Needed 100,000 times a year: the top of a robot vacuum's lift-out bin of clear ABS, which holds water on one side and dust on the other. Plan positions are from the robot's middle, heights from the bin's rim. The bin spans x -108 to 50 and y 46 to 138, cut by a circle of 141 mm radius, its outer walls are 2 mm thick, and its 1.5 mm dividing wall is at x -33. The dust side needs an opening from x -28 to 46 and y 48.5 to 129.4 for a lid that laps its edges by 1.6 mm. The lid's finger tab reaches x -50 between y 78 and 98, and a filter seal pushes the lid toward -x. A 14 mm filling plug sits at (-82, 68). A 2 mm wire handle pivots at x -40, height 2.3, with its sides at y 64 and 112 and its ends bent 7 mm outward, and folds 27 mm toward -x. It lifts 10 N. The robot's lid closes at height 5.

The tank must stay tight for life, so the cover is welded to the bin and made of the same clear ABS. It is a 2 mm injection-moulded plate. A low rib inside the tank's walls locates it for welding. The weld is ultrasonic, and flat faces don't weld tight, so the underside has a ridge that melts. It is 0.4 mm high with a 90 degree tip, and runs along the middle of the bin's outer walls and of the dividing wall. Its melt spreads over them to a film of about 0.1 mm.

Height is the scarce thing. The folded handle lies in a bed 0.7 mm deep, which brings its top to 3.3 mm. The two lugs that hold its ends rise to 4.8 mm, 0.2 mm under the robot's lid, and the weld's film takes about 0.1 mm of that gap. Each lug is 4.5 mm thick with a 2.7 mm eye, so the wire turns freely, and 5 N per lug is a light load. The eyes lie across the draw and need a slide each.

Fingers need room under the handle and under the lid's tab. One dish, 9.2 mm deep, serves both, as the tab overhangs it by 6 mm. Two small blocks beside the opening take the lid's sideways thrust. The filling hole is 13.5 mm, 0.5 mm under the plug.

CAD program (build123d, mm):

```python
"""Bin cover."""

from build123d import *

WALL = 2
DRAFT = 0.6
CORNER = 1
RIDGE = 0.4  # melts in the ultrasonic weld
BIN = (-108, 50, 46, 138)
BIN_R = 141
BIN_TOP = 70.5
DIVIDER_X = -33
HATCH = (-28, 46, 48.5, 129.4)
FILL_AT = (-82, 68)
FILL_D = 14
BAIL_X = -40
BAIL_Y = (64, 112)
BAIL_Z = 72.8
BAIL_REACH = 27
BAIL_WIRE = 2
BAIL_LUG = (2, 4.5)
BAIL_EYE = 2.7


def discs(d, points=((0, 0),)):
    with BuildSketch() as outline:
        with Locations(*points):
            Circle(d / 2)
    return outline.sketch


def rect(x0, x1, y0, y1, r=0, grow=0):
    with BuildSketch() as outline:
        with Locations(((x0 + x1) / 2, (y0 + y1) / 2)):
            Rectangle(abs(x1 - x0) + 2 * grow, abs(y1 - y0) + 2 * grow)
        if r:
            fillet(outline.vertices(), r + grow)
    return outline.sketch


def prisms(outline, z0, z1, draft=DRAFT, plane=Plane.XY, r=0):
    """The outline, true to size at z0, drawn in by the draft on its way to z1, where r rounds its edges."""
    solids = []
    for face in [f for part in (outline if isinstance(outline, list) else [outline]) for f in part.faces()]:
        solid = Solid.extrude(face.moved(Pos(0, 0, z0)), (0, 0, z1 - z0))
        if draft:
            sides = [f for f in solid.faces() if abs(f.normal_at().Z) < 0.5]
            solid = solid.draft(sides, Plane((0, 0, z0), z_dir=(0, 0, z1 - z0)), draft)
        if r:
            solid = solid.fillet(r, solid.faces().sort_by(Axis.Z)[-1 if z1 > z0 else 0].edges())
        solids.append(solid.moved(Location(plane)))
    return solids


def pad(outline, z0, z1, draft=DRAFT, plane=Plane.XY, r=0):
    add(prisms(outline, z0, z1, draft, plane, r))


def pocket(outline, z0, z1, draft=DRAFT, plane=Plane.XY, r=0):
    add(prisms(outline, z0, z1, draft, plane, r), mode=Mode.SUBTRACT)


def holes(d, points, z0, z1, plane=Plane.XY):
    pocket(discs(d, points), z0, z1, 0, plane)


FRONT = Plane.XZ  # sketches in (x, z), with depths toward -y


def bin_outline(grow=0):
    with BuildSketch() as outline:
        add(rect(*BIN, grow=grow))
        Circle(BIN_R + grow, mode=Mode.INTERSECT)
        fillet(outline.vertices().filter_by(lambda v: v.Y < BIN[3] + grow - 1), 6 + grow)
    return outline.sketch


def weld_ridge():
    """The foot of the ridge that melts, along the middle of the bin's outer walls and of its dividing wall."""
    half = RIDGE + 0.02  # leaves the 90 degree tip 0.04 wide
    with BuildSketch() as outline:
        add(bin_outline(half - WALL / 2))
        add(bin_outline(-half - WALL / 2), mode=Mode.SUBTRACT)
        add(rect(DIVIDER_X - half, DIVIDER_X + half, BIN[2] + WALL / 2, BIN[3] - WALL))
    return outline.sketch


def bail_lugs():
    """From where to where each of the bail's two lugs reaches along y."""
    gap, thick = BAIL_LUG
    return [(y + way * gap, y + way * (gap + thick)) for y, way in zip(BAIL_Y, (-1, 1))]


def bin_cover_blank():
    """Welded on; it shuts the tank, frames the dust chamber's hatch and carries the bail."""
    dish, axis = (BAIL_X - BAIL_REACH - 4, BAIL_X - 4, BAIL_Y[0] + 8, BAIL_Y[1] - 8), BAIL_Z - BIN_TOP
    with BuildPart() as cover:
        pad(bin_outline(), 0, WALL, 0)
        pad(weld_ridge(), 0, -RIDGE, 45)
        pad(rect(*dish, 4, 1.8), 0, -9)
        pad(bin_outline(-WALL - 0.15) & rect(BIN[0], DIVIDER_X - 3, 0, BIN_R) - bin_outline(-WALL - 1.5), 0, -1.5, 0)  # locates it for welding
        pocket(rect(BAIL_X - BAIL_REACH, BAIL_X, *BAIL_Y, 2, BAIL_WIRE / 2 + 2.5), WALL, axis - BAIL_WIRE / 2, 0)  # bed for the bail
        pocket(rect(*dish, 4), WALL, -7.2, r=CORNER)  # room for a finger under the bail and under the hatch's tab
        pad([rect(BAIL_X - 3.2, BAIL_X + 3.2, *span, 1) for span in bail_lugs()], axis - BAIL_WIRE / 2, axis + 2.5)
        pad([rect(HATCH[0] - 3.2, HATCH[0] - 1.7, y, y + 12) for y in (HATCH[2] + 6, HATCH[3] - 18)], WALL, WALL + 1.6, 0)  # take the thrust of the filter's seal on the lid
        pocket(rect(*HATCH, 2), 0, WALL, 0)
        holes(FILL_D - 0.5, [FILL_AT], 0, WALL)
    return cover.part


def bin_cover_slides():
    bore = discs(BAIL_EYE, [(BAIL_X, BAIL_Z - BIN_TOP)])
    return [prisms(bore, -end, -inner - way, 0, FRONT) for (inner, _), end, way in zip(bail_lugs(), (BIN[2] - 1, BIN[3]), (1, -1))]


blank = bin_cover_blank()
slides = bin_cover_slides()

with BuildPart() as piece:
    add(blank)
    add([core for cores in slides for core in cores], mode=Mode.SUBTRACT)

result = piece.part
```
